This plate joins a vibratory bowl to its springs and magnet. It twists with the bowl at about 51 Hz, so keep it light: 3.5 kg at most.

From the vertical axis:
- Above: the bowl's flat floor, 5 mm thick, with a 30 mm central hole and one M12 bolt that ends 22.5 mm below the bowl's underside. A 4 mm pin at (0, 105) must clock the bowl; the bowl has a radial slot for it.
- Below: four spring blocks, held by M8 screws at (79, −11.9) and (97, −11.9), repeated every 90°. Their corners reach 112 mm radius.
- Also below: the magnet's armature, with M8 threads at (±32, 0). It is pulled down with 400 N across a 1 mm air gap, which the plate must not noticeably change. Its screws go in from above, under the bowl.

The bowl's flat underside ends at 121 mm radius. 60 a year.

The plate has to be stiff for its mass and true to one axis. A turned disc of 6061 does both: 236 mm across, 24 mm thick, about 2.8 kg. With its 1 mm chamfer that covers the spring blocks with 5 mm to spare and stays within the bowl's flat.

Taken as a disc held at 88 mm radius with 400 N in the middle, it sags about 0.002 mm, nothing against a 1 mm gap. At this thickness the tip of the M12 bolt also ends 1.5 mm above the lower face, clear of the armature.

A spigot of 29.94 mm, turned in one piece with the disc, centres the bowl. It is 4 mm high, so it stays below the top of the 5 mm floor. The pin hole is 3.98 mm for a press fit. The eight M8 threads go right through. The armature screws sink in 15 mm counterbores 8.5 mm deep, so the bowl lies flat. Black anodising finishes it.

The model, in build123d:

```python
"""Top plate."""

from math import cos, radians, tan
from build123d import *

CLEAR = {3: 3.4, 4: 4.5, 5: 5.5, 6: 6.6, 8: 9, 10: 11, 12: 13.5}  # ISO 273, medium
COUNTERBORE = {4: 8, 5: 10, 6: 11, 8: 15}
DOWEL_TIGHT = 3.98
PACK_ANGLES = (0, 90, 180, 270)
PACK_R, PACK_LEAN, PACK_RISE, LEAVES = 88, 30, 141, 3
LEAF_T = 2
SPACER_T = 1
PACK_T = LEAVES * LEAF_T + (LEAVES - 1) * SPACER_T
BOLT_XS = (-9, 9)
BLOCK_SCREW_Y = 48
BLOCK_Y = PACK_T / 2 / cos(radians(PACK_LEAN)) - PACK_RISE / 2 * tan(radians(PACK_LEAN))
TOP_R, TOP_T = 118, 24
SPIGOT_D, SPIGOT_FIT, SPIGOT_H = 30, 29.94, 4
BOWL_DOWEL_Y = 105
ARMATURE_SCREW_X = 32
UP = (0, 0, 1)
DOWN = (0, 0, -1)
LOW = (Align.CENTER, Align.CENTER, Align.MIN)


def at(point, way=UP):
    """A place whose z axis points the given way."""
    return Plane(origin=point, z_dir=way).location


def on(z, points):
    return [(x, y, z) for x, y in points]


def flat(place, points):
    """Where points of a placed piece fall in plan."""
    return [tuple((place * Pos(*p)).position)[:2] for p in points]


def bore(d, depth, way, points):
    with Locations(*[at(p, way) for p in points]):
        Cylinder(d / 2, depth, align=LOW, mode=Mode.SUBTRACT)


def counterbored(size, depth, way, points):
    bore(CLEAR[size], depth, way, points)
    bore(COUNTERBORE[size], size + 0.5, way, points)


def boss(d, length, way, points):
    with Locations(*[at(p, way) for p in points]):
        Cylinder(d / 2, length, align=LOW)


def both(size):
    return -size / 2, size / 2


def block_screws(side):
    """The screws of the lower (1) or upper (-1) spring blocks, about the drive's axis."""
    return [p for a in PACK_ANGLES for p in flat(Rot(0, 0, a), [(PACK_R + x, side * (BLOCK_Y + BLOCK_SCREW_Y)) for x in BOLT_XS])]


with BuildPart() as plate:
    Cylinder(TOP_R, TOP_T, align=LOW)
    boss(SPIGOT_FIT, SPIGOT_H, UP, [(0, 0, TOP_T)])
    chamfer(plate.edges().filter_by(GeomType.CIRCLE).filter_by(lambda e: e.radius > SPIGOT_D or e.center().Z > TOP_T + 1), 1)
    bore(12, TOP_T + SPIGOT_H, UP, [(0, 0, 0)])
    bore(8, TOP_T, UP, on(0, block_screws(-1)))
    counterbored(8, TOP_T, DOWN, [(x, 0, TOP_T) for x in both(2 * ARMATURE_SCREW_X)])
    bore(DOWEL_TIGHT, TOP_T, UP, [(0, BOWL_DOWEL_Y, 0)])

result = plate.part
```
